Two people lift a 69 kg robot by four handles. Each handle is a metal fork with a bar across it for the hand, and the bar is your part.

The fork's two legs are 3 mm thick and stand 110 apart, inside to inside. Each has a 6.6 hole on the bar's axis, for an M6 × 20 screw from outside. The bar also keeps the legs apart.

The load is uneven: the front pair takes 82% of the weight, so one bar carries 28 kg, or 277 N. Count on double that when somebody jerks it up. It is gripped with bare or gloved hands, in frost and in summer sun, and road spray reaches it. With four to a robot, we need 800 a year.

Bare hands in frost and sun speak against metal, and spray against anything that rusts. Acetal bar is stiff, takes up little water and holds a thread, so the grip is cut from 20 mm bar, faced to 110 and tapped at both ends.

Taken as a beam with the whole jerk at its middle, it sees 554 × 110 / 4 = 15,200 N mm. Over a section modulus of 785 mm³ that is 19 MPa, about a third of what acetal bears.

The M6 threads are 20 deep. The screws reach 17 in, nearly three diameters, which suits a plastic thread. The drilled cores end 23 from each face, so the middle, where bending peaks, stays solid.

Both ends have a 1 mm chamfer, and the square faces hold the legs at their distance.

The part in CadQuery (millimetres):

```python
"""Grip."""

import cadquery as cq

PITCH = {2.5: 0.45, 3: 0.5, 4: 0.7, 5: 0.8, 6: 1, 8: 1.25, 10: 1.5, 12: 1.75}  # ISO 261 coarse


def tapped(body, face, m, depth):
    """Blind tapped holes; the core is drilled three pitches deeper."""
    body = body.faces(face).workplane(origin=(0, 0, 0)).hole(m, depth)
    return body.faces(face).workplane(origin=(0, 0, 0)).hole(
        round(m - PITCH[m], 1), depth + round(3 * PITCH[m], 1)
    )


GRIP_D = 20
GRIP_L = 110
GRIP_THREAD = (6, 20)
LEAD = 1

bar = cq.Workplane("XY").circle(GRIP_D / 2).extrude(GRIP_L).faces("|Z").edges().chamfer(LEAD)
for end in (">Z", "<Z"):
    bar = tapped(bar, end, *GRIP_THREAD)

result = bar
```
